At each end of a router's gantry a sheet-steel box covers the drive motor, and this piece closes the box's outer end, which is 204 mm wide and 417 mm high outside, in 1.5 mm sheet, and open at the bottom. The gantry runs past people at up to 500 mm/s with this end 763 to 1180 mm above the floor, so it must not present a sharp corner; it may project up to 100 mm, and the drive stays 7 mm inside the opening. Expect spray and a leaning hand, and make 240 a year.

A flat lid would close the opening, but it would drum, and would put square corners at hip height on a moving machine. I use a shallow faceted nose: a flat face with four flanges that slope back at 42 degrees to the box's edge. It projects 39 mm. The folds stiffen the 1.5 mm sheet, and anyone who is brushed meets a slope.

It is laser-cut from DC01, which folds well, and bent four times to a 1.5 mm inner radius. A press tool isn't worth its cost for 240 a year, so the four mitres are welded and ground instead. Three of the inner edges stay square as roots for the weld to the box. The lower one lies over the open bottom, where a hand can reach it, so it is broken by 0.3 mm. Bare DC01 would rust in the spray, so the nose is painted with the box after welding.

CAD program (CadQuery, mm):

```python
"""Box nose. The origin is the middle of the box's outer end; y points up, and z out of the box."""

import math
import cadquery as cq

EDGE_BREAK = 0.3  # where a hand meets a piece that is too large to tumble: sheet is dressed with a flap disc after the laser, and plate is chamfered on the mill

COVER_T, COVER_BEND = 1.5, 1.5
NOSE_INSET, NOSE_SLOPE = 42, 42
BOX_DEPTH = 204
BOX_BOTTOM = 763
BOX_TOP = 1180


def break_edges(sheet, t, size, kept):
    """Chamfers the cut edges on both sides of the flanges, outside the bends' reliefs."""
    return (
        sheet.edges()
        .filter(lambda e: e.Length() > 2 * t and e.Center().z < NOSE_INSET / 2 and not kept(e))
        .chamfer(size)
    )


def faceted_nose(width, height):
    """A flat facet with four sloping flanges that close a sleeve of this size at z = 0; the mitres are welded and ground."""
    t, r, slope = COVER_T, COVER_BEND, math.radians(NOSE_SLOPE)
    tangent = (r + t) * math.tan(slope / 2)
    top = t * math.cos(slope) + NOSE_INSET * math.tan(slope)
    leg = NOSE_INSET / math.cos(slope) - tangent

    def flat(size):
        return size / 2 - NOSE_INSET - tangent

    nose = cq.Workplane("XY", origin=(0, 0, top - t)).rect(2 * flat(width), 2 * flat(height)).extrude(t)
    for turn, out, along in ((0, width, height), (90, height, width), (180, width, height), (270, height, width)):
        root, tip = flat(along) - 1, along / 2 - t * math.sin(slope) - 0.2
        bend = (
            cq.Workplane("YZ")
            .moveTo(0, r + t / 2)
            .rect(2 * root, t)
            .revolve(NOSE_SLOPE, (0, 0), (1, 0))
        )
        flange = (
            cq.Workplane("XY", origin=(0, 0, r))
            .polyline([(0, -root), (leg, -tip), (leg, tip), (0, root)])
            .close()
            .extrude(t)
            .rotate((0, 0, 0), (0, 1, 0), NOSE_SLOPE)
        )
        for piece in (bend, flange):
            nose = nose.union(
                piece.translate((flat(out), 0, top - t - r)).rotate((0, 0, 0), (0, 0, 1), turn)
            )
    return nose


def nose_seam(edge):
    """The inner edges that lie on the sleeve, and stay square as the root of the weld: all but the lower one."""
    middle = edge.Center()
    return abs(middle.z) < 0.01 and middle.y > -(BOX_TOP - BOX_BOTTOM) / 4


nose = faceted_nose(BOX_DEPTH, BOX_TOP - BOX_BOTTOM)
result = break_edges(nose, COVER_T, EDGE_BREAK, nose_seam)
```
